- Connects one end of an AAA cell to a soldered lead inside a plastic battery bay. Two are used per lantern: one touches a plus end, the other carries a soldered coil spring 3.8 mm across for a minus end.
- Datum: the corner between the bay's end wall and its roof. The cell's axis is 5.5 mm below the roof; neighbouring cells are 11.8 mm apart.
- The roof is 1.5 mm thick, with a 1 × 2.8 mm slot against the end wall.
- The cell is pushed in from the open side, 11 mm below the roof, and must not snag. The end wall is relieved over the last 2.7 mm.
- Endwise force is 3.8 N; current is 20 mA at 3 V.
- Dry indoor use, 100,000 a year.

The current is small, so plain steel conducts well enough. What matters is a surface that solders and stays clean, which is why I use 0.4 mm DC01 with 5 µm of nickel. At 100,000 a year it comes from a progressive die.

The plate is 9.6 mm wide, leaving 2.2 mm to its neighbour at the 11.8 mm pitch. It stands flat against the end wall, which takes the cell's push. Its lower edge bends outward into the wall's relief as a 2 mm high lip, so the cell slides in without catching.

A 2.6 mm tag passes up through the roof and is folded over it. The fold holds the contact without a screw or glue, and its 4 mm length gives the lead a place to be soldered.

The model, in CadQuery:

```python
"""Contact."""

from math import atan2, cos, sin, tan
import cadquery as cq

T = 0.4
WALL = 1.5
CONTACT_W, CONTACT_H, TAG_W, TAG_L = 9.6, 8.7, 2.6, 4

lean = atan2(1.7, 2)  # its lip leads the cell in
bend = -CONTACT_H + T * tan(lean / 2)

plate = (
    cq.Workplane("YZ")
    .polyline([
        (T, 0),
        (T, -CONTACT_H),
        (T - 1.7, -CONTACT_H - 2),
        (T - 1.7 - T * cos(lean), -CONTACT_H - 2 + T * sin(lean)),
        (0, bend),
        (0, 0),
    ])
    .close()
    .extrude(CONTACT_W / 2, both=True)
    .edges(cq.selectors.NearestToPointSelector((0, T, -CONTACT_H)))
    .fillet(2 * T)
    .edges(cq.selectors.NearestToPointSelector((0, 0, bend)))
    .fillet(T)
)

tag = (
    cq.Workplane("YZ")
    .polyline([
        (0, 0),
        (0, WALL + T),
        (TAG_L, WALL + T),
        (TAG_L, WALL),
        (T, WALL),
        (T, 0),
    ])
    .close()
    .extrude(TAG_W / 2, both=True)
    .edges(cq.selectors.NearestToPointSelector((0, 0, WALL + T)))
    .fillet(2 * T)
    .edges(cq.selectors.NearestToPointSelector((0, T, WALL)))
    .fillet(T)
)

result = plate.union(tag)
```
